When a welding robot's wrist bends, its 20 mm torch cable tries to bow out of the open side. A keeper on the wrist arm has to hold it near its line.

- Mounting face: flat, 34 mm from the cable's straight centre line
- Two holes can be drilled to suit, 60 mm apart, level with each other, one either side of the cable, up to 12 mm deep; one may be a short slot
- Free movement of the cable: at least 15 mm to either side and 25 mm away from the face
- Load: 50 N from the cable at the far end, in any direction
- The cable slides and twists, so no edges
- Hot spatter
- 1,000 a year

Round rod has no edges to cut the cable, so I bend a U from 5 mm spring steel. Its legs stand 60 mm apart on centres, joined by a half circle of 30 mm radius. That leaves 55 mm inside, or 17.5 mm of free movement to either side. The legs are 57 mm long, of which 11 go into the arm. The crown then stands 42 mm beyond the cable's line, and the cable can move 29 mm towards it.

Pushed sideways at the crown, each leg bears 25 N at 76 mm: 1900 / 12.3 = 155 MPa, low for spring steel, so a knock springs back. The legs are bonded into a hole and a slot, and the slot takes up the bend's spread. One bend needs no tool of its own. Paint protects the rod.

CAD program (FreeCAD, mm):

```python
"""Cable hoop.

The origin is the centre of the half circle, and the crown points to -Y. The cable runs along Z at y = 12,
and the arm's face is at y = 46. WRIST_Y and HOOP_Y are counted from the cable's line.
"""

import FreeCAD as App
import Part
from FreeCAD import Vector

WRIST_Y = 34
Y = Vector(0, 1, 0)

HOOP_R = 30
HOOP_Y = -12
HOOP_D = 5
HOOP_DEPTH = 12
HOOP_LEG = WRIST_Y - HOOP_Y + HOOP_DEPTH - 1

section = Part.Face(Part.Wire(Part.makeCircle(HOOP_D / 2, Vector(HOOP_R, 0, 0), Y)))
crown = section.revolve(Vector(0, 0, 0), Vector(0, 0, -1), 180)
legs = [Part.makeCylinder(HOOP_D / 2, HOOP_LEG, Vector(x, 0, 0), Y) for x in (HOOP_R, -HOOP_R)]
hoop = crown.multiFuse(legs).removeSplitter()

result = hoop
Part.show(result)
```
